This lid closes a robot's battery case against conductive dust, holds the battery down and carries a radio board; 100 are needed a year. Datum is the centre of the case's rim, 182 x 188 mm with 12 mm cut corners and a 2 mm foam gasket, to be squeezed to 1.4 mm. M4 screws on 144 x 116 mm, with 16 mm sealing washers, enter pillars that have 9.6 mm recesses, 2 mm deep.

The battery's top lies 10 mm down. Foam pads, 12 x 40 x 6 mm, must press on it at 4.2 mm thickness, at (-44, -62), (44, -62), (-54, 12) and (45, 62). The 98 x 50 mm board hangs 16 mm up at (-13, 61), by M3 screws on 88 x 40 mm. A 10 mm cord leaves the back at x = 58, 12 mm up, in a boot for a 2 mm wall and a 16 mm hole with 14.4 mm flats. A vent needs a 6 mm hole in a 3 mm wall.

The radio rules out metal, and the underside needs bosses and ribs at many heights. One moulding in flame-retardant ABS gives them all.

The lid is 20 mm high in front and 28 mm behind, where the board hangs. With a 3 mm wall, 9 mm stays free above most of the board. A shallow trough, a step and a sloping channel shape the top.

The screw bosses reach 2 mm below the rim and seat in the pillars' recesses. They, not the user's torque, set the gasket's 1.4 mm. Recesses of 17.5 mm take the sealing washers.

Five ribs stand over each foam pad, 8 mm apart and 1.5 mm thick at the tip. They press the battery down without the sink marks of a solid block. Walls have 1 degree of draft, bosses and ribs less where they are long. The cord hole is milled, which saves a slide, and the wall round it is thinned to 2 mm for the boot.

CAD program (CadQuery, mm):

```python
"""Case lid."""

import math
import cadquery as cq

CLEAR = {3: 3.4, 4: 4.5, 5: 5.5, 6: 6.6}  # clearance holes, ISO 273
CASE_W, CASE_L, CASE_CORNER, CASE_H, CASE_WALL = 182, 188, 12, 118, 3  # depth and wall
LID_H, LID_TROUGH, LID_RAISED, LID_EDGE = 20, 18, 28, 5  # front band, middle and rear, above the case's rim
LID_BAND, LID_STEP, LID_RAMP_X = -37, (10, 19), 45  # y at which the band ends and the step rises; right of this x a ramp takes the step's place
SCOOP_X, SCOOP_W, SCOOP_FLARE, SCOOP_L = -17, 34, 12, 32  # a sloping channel in the step
VENT_AT = (-39, 49)
VENT_HOLE = 6
CASE_ROUND, TROUGH_ROUND, LID_BLEND = 5, 2.5, 20  # outside radii: corners of case and lid, brink of the lid's trough, its shallow kinks
NOTCH_ROUND, ROOT_ROUND = CASE_WALL / 2, 1  # inside corners between two walls, and at the root of a boss
DRAFT, BOSS_DRAFT = 1, 0.6  # degrees
LID_SCREWS, LID_BOSS, LID_SEAT = (144, 116), 9, 2
LID_RECESS_D, LID_RECESS = 17.5, 1.5
GRIP_WALL = 2
SPOT_RIM = 2
GASKET_SQUEEZED = 1.4
BATTERY_SIZE = (127, 174, 105)
PAD_SIZE, PAD_SQUEEZED, PADS = (12, 40, 6), 4.2, [(-44, -62), (44, -62), (-54, 12), (45, 62)]  # one of them lies in front of the hit board and one beside it
PAD_RIBS, PAD_RIB_PITCH = 5, 8
POWER_CORD = (10, 16, 14.4)
POWER_ENTRY = (58, 12)  # x and height on the lid's back
HIT_AT = (-13, 61, 16)
HIT_SCREWS = (88, 40)
PAD_Z = CASE_WALL + BATTERY_SIZE[2] + PAD_SQUEEZED - CASE_H  # tips of the lid's ribs, from the case's rim


def grid(size, x=0, y=0):
    """The corners of a rectangular hole pattern."""
    return [(x + i * size[0] / 2, y + j * size[1] / 2) for j in (-1, 1) for i in (-1, 1)]


def hanging(piece, points):
    """Copies of a piece, upside down, with their feet at the points."""
    flipped = piece.rotate((0, 0, 0), (1, 0, 0), 180).val()
    return cq.Compound.makeCompound([flipped.moved(cq.Location(cq.Vector(*p))) for p in points])


def turned(profile):
    """A solid of revolution about z from points (radius, z)."""
    return cq.Workplane("XZ").polyline(profile).close().revolve(360, (0, 0, 0), (0, 1, 0))


def across(points, blended=()):
    """A profile of points (y, z), drawn out across the lid; the corners named in blended are rounded."""
    profile = cq.Sketch().polygon([*points, points[0]])
    for y, z in blended:
        profile = profile.vertices(cq.selectors.NearestToPointSelector((y, z, 0))).fillet(LID_BLEND).reset()
    return cq.Workplane("YZ", origin=(-CASE_W, 0, 0)).placeSketch(profile).extrude(2 * CASE_W)


def case_plan(inset=0):
    return (
        cq.Sketch()
        .rect(CASE_W - 2 * inset, CASE_L - 2 * inset)
        .vertices()
        .chamfer(CASE_CORNER - inset * (2 - math.sqrt(2)))
        .reset()
    )


def cord_outline(cord):
    """The two flats keep a strain relief from turning."""
    _, hole, flats = cord
    return cq.Sketch().circle(hole / 2).rect(hole, flats, mode="i")


def boss(d, height, draft=DRAFT):
    """Stands on z = 0, and is d across at its tip."""
    return turned([(0, 0), (d / 2 + height * math.tan(math.radians(draft)), 0), (d / 2, height), (0, height)])


def spot_face(half_width, from_rim):
    return half_width - from_rim * math.tan(math.radians(DRAFT)) - CASE_WALL + GRIP_WALL


POWER_HOLE = cq.Plane(
    origin=(POWER_ENTRY[0], spot_face(CASE_L / 2, POWER_ENTRY[1]), POWER_ENTRY[1]),
    xDir=(1, 0, 0),
    normal=(0, 1, 0),
)


def lid_trough(inset):
    """The hollow across the lid, between front band, ramp and step; the scoop runs out of it, up through the step."""
    shift, rise = inset * 0.4, LID_RAISED - LID_TROUGH  # a sloping face moves in by the shift
    floor, front, foot = LID_TROUGH - inset, LID_BAND + LID_H - LID_TROUGH - shift, LID_STEP[0] + shift
    low, high = -0.5, 1.5  # the walls run from under the floor to over the lid, in heights of the step
    top = floor + high * rise

    trough = across(
        [(front - k * rise, floor + k * rise) for k in (high, low)]
        + [(foot + k * (LID_STEP[1] - LID_STEP[0]), floor + k * rise) for k in (low, high)]
    )
    ramp, reach = LID_RAMP_X + shift, 2 * rise
    left_of_ramp = (
        cq.Workplane("XZ", origin=(0, CASE_L, 0))
        .polyline([
            (-2 * CASE_W, floor - reach),
            (ramp - reach, floor - reach),
            (ramp + reach, floor + reach),
            (-2 * CASE_W, floor + reach),
        ])
        .close()
        .extrude(2 * CASE_L)
    )
    trough = trough.intersect(left_of_ramp)

    section = [
        cq.Vector(
            SCOOP_X + side * (SCOOP_W / 2 + shift + k * SCOOP_FLARE),
            foot + low * SCOOP_L,
            floor + (low + k) * rise,
        )
        for side, k in ((-1, low), (1, low), (1, high), (-1, high))
    ]
    scoop = cq.Solid.extrudeLinear(
        cq.Wire.makePolygon(section, close=True), [], cq.Vector(0, SCOOP_L, rise) * (high - low)
    )
    trough = trough.union(scoop)
    mouth = cq.selectors.BoxSelector(
        (SCOOP_X - SCOOP_W, foot, floor), (SCOOP_X + SCOOP_W, foot + LID_STEP[1] - LID_STEP[0], floor + rise)
    )
    trough = trough.edges(mouth).fillet(CASE_ROUND - inset)  # the scoop's mouth

    bed = across(
        [(front - high * rise, floor), (foot, floor), (foot + high * SCOOP_L, top), (front - high * rise, top)],
        blended=[(foot, floor)],
    )
    return (
        trough.intersect(bed)
        .edges()
        .filter(lambda edge: edge.Center().z < top - 0.1 and edge.Center().x > 0.1 - CASE_W)
        .fillet(NOTCH_ROUND + inset)
    )


def lid_body(inset):
    """The lid's outside, or the room that lies inset within it."""
    back, band, raised = CASE_L / 2, LID_H - inset, LID_RAISED - inset
    side = across(
        [(-back, 0), (back, 0), (back, raised), (LID_STEP[0], raised), (LID_BAND, band), (-back, band)],
        blended=[(LID_STEP[0], raised), (LID_BAND, band)],
    )
    body = (
        cq.Workplane("XY")
        .placeSketch(case_plan(inset))
        .extrude(2 * LID_RAISED, taper=DRAFT)
        .intersect(side)
    )
    body = (
        body.faces()
        .filter(lambda face: face.normalAt().z > 0.5)
        .edges()
        .filter(lambda edge: edge.Length() < CASE_W - CASE_CORNER)
        .chamfer(LID_EDGE - inset * 0.6)
    )
    body = body.edges("not <Z").fillet(CASE_ROUND - inset)

    # the brink is where the trough's faces meet the lid's, away from the edges of either
    trough = lid_trough(inset)
    edges = cq.Compound.makeCompound(body.edges().vals() + trough.edges().vals())
    return (
        body.cut(trough)
        .edges()
        .filter(lambda edge: edges.distance(cq.Vertex.makeVertex(*edge.positionAt(0.5).toTuple())) > 0.01)
        .fillet(max(TROUGH_ROUND - inset, NOTCH_ROUND))
    )


LID_SEATS = [(x, y, (LID_RAISED if y > 0 else LID_H) - LID_RECESS) for x, y in grid(LID_SCREWS)]


def lid_screw_hole(x, y, seat):
    return boss(CLEAR[4], seat + LID_SEAT, BOSS_DRAFT).translate((x, y, -LID_SEAT))


def lid_vent_hole():
    return boss(VENT_HOLE, CASE_WALL).translate((*VENT_AT, LID_RAISED - CASE_WALL))


def lid_moulding():
    under = lid_body(CASE_WALL / 2).union(
        cq.Workplane("XY", origin=(0, 0, -CASE_H)).box(CASE_W, CASE_L, CASE_H, centered=(True, True, False))
    )
    # they hold the battery down through its pads
    rib_places = [(x, y + (i - (PAD_RIBS - 1) / 2) * PAD_RIB_PITCH) for x, y in PADS for i in range(PAD_RIBS)]
    rib_height = LID_RAISED - PAD_Z
    rib_growth = 2 * rib_height * math.tan(math.radians(BOSS_DRAFT))
    rib = (
        cq.Workplane("XY")
        .rect(PAD_SIZE[0], CASE_WALL / 2)
        .workplane(offset=rib_height)
        .rect(PAD_SIZE[0] + rib_growth, CASE_WALL / 2 + rib_growth)
        .loft()
        .val()
    )
    ribs = cq.Workplane(
        obj=cq.Compound.makeCompound([rib.moved(cq.Location(cq.Vector(x, y, PAD_Z))) for x, y in rib_places])
    ).intersect(under)

    lid = (
        lid_body(0)
        .cut(lid_body(CASE_WALL))
        .cut(cq.Workplane("XY").box(CASE_W, CASE_L, GASKET_SQUEEZED, centered=(True, True, False)))
    )
    tops = [(x, y, seat + LID_RECESS) for x, y, seat in LID_SEATS]
    hit_screws = grid(HIT_SCREWS, *HIT_AT[:2])
    lid = lid.union(hanging(boss(LID_RECESS_D + CASE_WALL, LID_RECESS + CASE_WALL), tops))
    lid = lid.union(hanging(boss(8, LID_RAISED - HIT_AT[2]), [(x, y, LID_RAISED) for x, y in hit_screws]))
    for top in tops:
        lid = lid.union(hanging(boss(LID_BOSS, top[2] + LID_SEAT, BOSS_DRAFT), [top]))
    roots = [max(face.Edges(), key=lambda edge: edge.Center().z) for face in lid.faces("%CONE").vals()]
    lid = lid.newObject(roots).fillet(ROOT_ROUND)

    lid = lid.cut(hanging(boss(LID_RECESS_D, LID_RECESS), tops))
    lid = lid.cut(lid_vent_hole())
    for seat in LID_SEATS:
        lid = lid.cut(lid_screw_hole(*seat))
    lid = lid.cut(
        cq.Workplane("XY", origin=(0, 0, HIT_AT[2]))
        .pushPoints(hit_screws)
        .circle(2)
        .extrude(LID_RAISED - CASE_WALL - HIT_AT[2])
    )  # M3 insert

    lid = lid.union(ribs)
    rib_roots = []
    for x, y in rib_places:
        if not LID_STEP[0] < y < LID_STEP[1] + CASE_WALL:  # the ribs under the step stand on its rounds
            around = cq.selectors.BoxSelector(
                (x - PAD_SIZE[0] / 2 - 1, y - CASE_WALL / 2, 1),
                (x + PAD_SIZE[0] / 2 + 1, y + CASE_WALL / 2, LID_RAISED - 1),
                boundingbox=True,
            )
            rib_roots += lid.edges(around).vals()
    return lid.newObject(rib_roots).fillet(CASE_WALL / 4)


moulding = lid_moulding()
cord = POWER_CORD

result = (
    moulding
    .cut(cq.Workplane(POWER_HOLE).placeSketch(cord_outline(cord)).extrude(-CASE_WALL))
    .cut(cq.Workplane(POWER_HOLE).circle(cord[1] / 2 + SPOT_RIM).extrude(CASE_WALL))
)
```
